A robot's boom is partly balanced by springs in long cans that pull. This is the can's body. Lengths are from its anchor end.

- Anchor end: a cap with a plug 50.7 mm across and 19 long, rim 55 mm; an 8 mm cross pin, pressed into the cap, lies at 11 and must be removable to reach the spring
- Far end: a stainless nose with a plug 50.7 mm across and 16 long, never removed; the spring's rod comes out through it to a screwed-on eye with a lock nut, which is 17 mm off the nose when the spring is 597 long
- Inside: a plastic liner 50.8 mm outside; a spring up to 597 long at work and 645 when free, 4.1 N/mm, with a seat and nut that take 40 more
- Pull along the axis: 1 kN, with every stroke of the boom
- In plain view, wiped down often, and no paint flakes over cartons
- 200 a year

Length first: 19 for the cap, 40 for seat and nut, 597 for the spring and 16 for the nose make 672 mm. I cut the tube at 690, so seat and nut stay 18 mm clear of the cap.

A 55 × 2 tube has a 51 mm bore, which takes the liner and both plugs without machining, but only if the tube is ordered to its bore. The liner has just 0.2 mm of play, and a usual tolerance of half a per cent on the outside is already 0.28 mm. The order must ask for drawn tube with a bore of 51.0 to 51.5 mm and no weld bead inside. Strength does not set the wall: 1 kN on 333 mm² is 3 MPa, and the cross pin presses on the wall with 1,000 / (2 × 8 × 2) = 31 MPa. The 2 mm are there against dents, which would jam the spring.

Polished 304 tube needs no paint and takes the weld to the stainless nose; afterwards the seam is polished until its heat tint is gone, and then passivated. The work is two saw cuts and one reamed 8 mm cross hole, 11 mm from the end. The pin slips in this hole and is tight only in the cap, so it can be driven out.

Never drive it out on the robot: with the boom level it holds 1 kN. Take the can off with the boom upright, where the spring still pulls with 48 × 4.1 = 197 N. Off the robot it is still not slack: the rod slides in 17 mm until its lock nut meets the nose, and seat and nut stop 1 mm short of the cap. If the cap came off now, the spring would stay squeezed, and would shoot the rod out when the eye is unscrewed. So unscrew eye and lock nut first, with the cap still pinned. Seat and nut then rest on the cap, and 690 − 19 − 16 − 40 = 615 mm is left for a spring of 645, which pushes the cap with 30 × 4.1 = 123 N. Clamp cap and nose together before the pin comes out, then let the cap out slowly over 30 mm; it goes back in the same way, with lock nut and eye last.

The model, in FreeCAD:

```python
"""Balancer barrel."""

import FreeCAD as App
import Part
from FreeCAD import Vector

BARREL, BARREL_L = (55, 2), 690
CROSS_PIN, CROSS_PIN_Z = 8, 11

outer = Part.makeCylinder(BARREL[0] / 2, BARREL_L)
bore = Part.makeCylinder(BARREL[0] / 2 - BARREL[1], BARREL_L)
barrel = outer.cut(bore)

cross_pin = Part.makeCylinder(
    CROSS_PIN / 2, 2 * BARREL[0], Vector(-BARREL[0], 0, CROSS_PIN_Z), Vector(1, 0, 0)
)

result = barrel.cut(cross_pin)
Part.show(result)
```
